A drone's propeller has two folding blades. Each swings on a shoulder bolt that hangs from a yoke. This part joins the lower ends of both bolts, so that neither is left as a cantilever.

- Bolts: two, 6 mm, 45 mm apart.
- Midway, the yoke's 14 mm column ends in an M4 thread, against which the part is held.
- The bolts' shoulders reach 2.7 mm past the column's end. Locknuts must seat on the shoulders without pinching the blades.
- A 20 mm washer lies between each blade and this part.
- At 6,200 rpm a blade pulls outward with about 2.4 kN; this part takes half at each bolt.
- Wet, with detergent.
- Quantity: 1,500 a year.

This is a tie between two bolts, so a flat plate does the job. The thickness follows from the bolts: the plate must stay thinner than the 2.7 mm space, so that the nuts tighten on the shoulders instead of on the blades. Rolled sheet varies by about 0.1 mm, so a plate of 2.66 mm, with only 0.04 mm to spare, could stand 0.06 mm past the shoulders and meet the nuts first; nor is 2.66 mm a stock size in 6061. The plate is therefore 2.5 mm, a stock sheet, which leaves 0.2 mm, or 0.1 mm at worst.

Round ends of 11 mm radius back the whole 20 mm washer. Between them the plate narrows to 14 mm, the width of the column, with 6 mm fillets.

The middle is weakest, where a 4.5 mm hole passes the M4 screw: 1,200 N over 9.5 x 2.5 mm is 51 MPa. Beside a bolt it is 30 MPa. Both are low for 6061-T6, which leaves room for fatigue.

The outline is laser-cut. The bolt holes are cut small and reamed to 6 mm, since play there would let the blades shift and upset the balance. Tumbling takes off the sharp edges, and anodising protects the plate.

The model, in FreeCAD:

```python
"""Hub strap."""

import math

import FreeCAD as App
import Part
from FreeCAD import Vector

UP = Vector(0, 0, 1)
SIDES = (1, -1)
AXIS = [(0, 0)]
CLEAR_M4 = 4.5
BOLT_X = 22.5
BOLT_D = 6
YOKE_R = 11
STRAP_T = 2.5  # stock sheet, 0.2 short of the shoulders' ends, where the nuts seat
STRAP_WAIST = 14
WAIST_FILLET = 6


def sized(points, d):
    return [(p, d) for p in points]


BOLT_HOLES = sized([(s * BOLT_X, 0) for s in SIDES], BOLT_D)


def strap_outline():
    # each fillet is tangent to the waist's straight side and to the round end
    fillet_y = STRAP_WAIST / 2 + WAIST_FILLET
    fillet_x = BOLT_X - math.sqrt((YOKE_R + WAIST_FILLET) ** 2 - fillet_y ** 2)
    edges = []
    # counterclockwise: a round end with its two fillets, then a straight side
    for s in SIDES:
        bolt = Vector(s * BOLT_X, 0, 0)
        fillets = []
        for t in (-s, s):
            centre = Vector(s * fillet_x, t * fillet_y, 0)
            to_waist = Vector(0, -t, 0)
            to_bolt = (bolt - centre).normalize()
            halfway = (to_waist + to_bolt).normalize()
            fillets.append(
                [centre + d * WAIST_FILLET for d in (to_waist, halfway, to_bolt)]
            )
        (side_1, middle_1, end_1), (side_2, middle_2, end_2) = fillets
        tip = Vector(s * (BOLT_X + YOKE_R), 0, 0)
        next_side = Vector(-side_2.x, side_2.y, 0)
        edges += [
            Part.Arc(side_1, middle_1, end_1).toShape(),
            Part.Arc(end_1, tip, end_2).toShape(),
            Part.Arc(end_2, middle_2, side_2).toShape(),
            Part.LineSegment(side_2, next_side).toShape(),
        ]
    return Part.Face(Part.Wire(edges))


sketch = strap_outline()
thickness = STRAP_T
holes = BOLT_HOLES + sized(AXIS, CLEAR_M4)

plate = sketch.extrude(UP * thickness)
for (x, y), d in holes:
    plate = plate.cut(Part.makeCylinder(d / 2, thickness, Vector(x, y, 0)))

result = plate
Part.show(result)
```
